A gloved hand tightens a saw blade with this knob, and screws it right off for washing. It hangs under the saw's head on an M5 rod. The datum is the lower end of the spindle, which the rod comes out of.

- Rod: M5 x 0.8, ends 7.4 mm below.
- Spindle's tail: 7.9 mm across, with eight grooves to 3.55 mm from the axis, running 4.4 mm up from its end.
- Head: flat underside 6.1 mm above, 32 mm wide.
- Two nested disc springs, 10 x 5.2 x 0.5 mm, bear on the spindle's end and are 1.05 mm high when tight. They must stay in the knob when it is off.
- A ball plunger, M4 x 6, clicks into the grooves 2.6 mm above.

The knob swings with the spindle, 2.6 degrees each way at 16,000 cycles a minute, and must not work loose. The springs press with 650 N. Steam at 134 °C. 2,000 a year.

The swing itself tries to unscrew the knob, so its inertia matters more than its strength. I make it hollow: a 22 mm cavity from below leaves a thin rim, a 1.5 mm web and a 13 mm boss for the thread. The swing then twists it with an estimated 0.38 N m, against 0.46 N m held by friction and the ball. That margin is small and must be tested.

It is turned and milled from 304 stainless, which is soft enough to stake. The springs sit in a 10.2 mm pocket, and a thin lip with a 9.6 mm bore is staked over them.

A 20.5 mm collar rises round the spindle's tail and stops 0.3 mm under the head. Its thick wall holds the plunger across the grooves.

For wet gloves the grip is 26.5 mm across, with eight flutes 0.9 mm deep and straight serrations between them. The thread has 6.35 mm of length, nearly eight turns.

The model, in FreeCAD:

```python
"""Clamp knob. Its lip keeps the disc springs in when it is screwed off for washing.

The lip is drawn as staked, 0.35 mm high; it is turned with a 10.2 mm bore, so that the springs go in,
and 0.6 mm high, so that there is metal enough to close it to 9.6 mm.
z runs up the spindle's axis, and z = 0 lies 23.6 mm above the spindle's lower end.
"""

import math

import FreeCAD as App
import Part
from FreeCAD import Vector

ROD_D = 5
ROD_END = -31
TAIL_END = -23.6
DISC, DISC_H = (10, 5.2, 0.5), 0.55  # DIN 2093 A, each 0.75 high when free; the two are nested, and press with 650 N
DISC_ROOM, DISC_LIP, DISC_LIP_W = DISC[0] + 0.2, (11, 9.6, 0.35), TAIL_END + 0.15  # outside, bore and height of the lip that is staked over them
COLLAR_D, COLLAR_W, KNOB_D, KNOB_W, KNOB_END, PLUNGER_W = 20.5, -17.8, 26.5, -23.3, -36.5, -21
PLUNGER = (4, 6)
KNOB_FLOOR, KNOB_HOLLOW, KNOB_BOSS, KNOB_WEB = TAIL_END - DISC_H - DISC[2], 22, 13, 1.5  # hollow, so that the swing twists it with only 0.38 N m
FLUTES, FLUTE_R, FLUTE_DEPTH = 8, 3.2, 0.9
SERRATIONS, MODULE = 88, 0.3
KNOB_BORE = [  # (d, z) from the open end up through the collar
    (0, KNOB_END),
    (KNOB_HOLLOW, KNOB_END),
    (KNOB_HOLLOW, KNOB_W - KNOB_WEB),
    (KNOB_BOSS, KNOB_W - KNOB_WEB),
    (KNOB_BOSS, ROD_END),
    (ROD_D, ROD_END),
    (ROD_D, KNOB_FLOOR),
    (DISC_ROOM, KNOB_FLOOR),
    (DISC_ROOM, DISC_LIP_W),
    (DISC_LIP[1], DISC_LIP_W),
    (DISC_LIP[1], DISC_LIP_W + DISC_LIP[2]),
    (DISC_LIP[0], DISC_LIP_W + DISC_LIP[2]),
    (DISC_LIP[0], COLLAR_W),
    (0, COLLAR_W),
]
Z_AXIS = Vector(0, 0, 1)

knob = Part.makeCylinder(KNOB_D / 2, KNOB_W - KNOB_END, Vector(0, 0, KNOB_END))
knob = knob.makeFillet(2, [e for e in knob.Edges if e.BoundBox.ZMax < KNOB_END + 0.01])
knob = knob.makeFillet(1.5, [e for e in knob.Edges if e.BoundBox.ZMin > KNOB_W - 0.01])
collar = Part.makeCylinder(COLLAR_D / 2, COLLAR_W - KNOB_W, Vector(0, 0, KNOB_W))
collar = collar.makeChamfer(0.3, [e for e in collar.Edges if e.BoundBox.ZMin > COLLAR_W - 0.01])
knob = knob.fuse(collar)

# straight serrations
root, mouth = -2.25 * MODULE, 0.5 * MODULE  # from the knob's outside
root_w, mouth_w = (2.35 * MODULE / 2 + x / math.tan(math.radians(70)) for x in (root, mouth))
profile = [(root, -root_w), (mouth, -mouth_w), (mouth, mouth_w), (root, root_w), (root, -root_w)]
serration = Part.Face(
    Part.makePolygon([Vector(KNOB_D / 2 + x, y, KNOB_END) for x, y in profile])
).extrude(Vector(0, 0, -KNOB_END))
serrations = [
    serration.rotated(Vector(0, 0, 0), Z_AXIS, (i + 0.5) * 360 / SERRATIONS)
    for i in range(SERRATIONS)
]
knob = knob.cut(serrations)

bore = Part.Face(
    Part.makePolygon([Vector(d / 2, 0, z) for d, z in KNOB_BORE + KNOB_BORE[:1]])
).revolve(Vector(0, 0, 0), Z_AXIS, 360)
knob = knob.cut(bore)

flute = Part.makeCylinder(FLUTE_R, -KNOB_END, Vector(KNOB_D / 2 + FLUTE_R - FLUTE_DEPTH, 0, KNOB_END))
flutes = [
    flute.rotated(Vector(0, 0, 0), Z_AXIS, (i + 0.5) * 360 / FLUTES)
    for i in range(FLUTES)
]
knob = knob.cut(flutes)

plunger_hole = Part.makeCylinder(PLUNGER[0] / 2, COLLAR_D, Vector(0, 0, PLUNGER_W), Vector(0, -1, 0))
result = knob.cut(plunger_hole).removeSplitter()
Part.show(result)
```
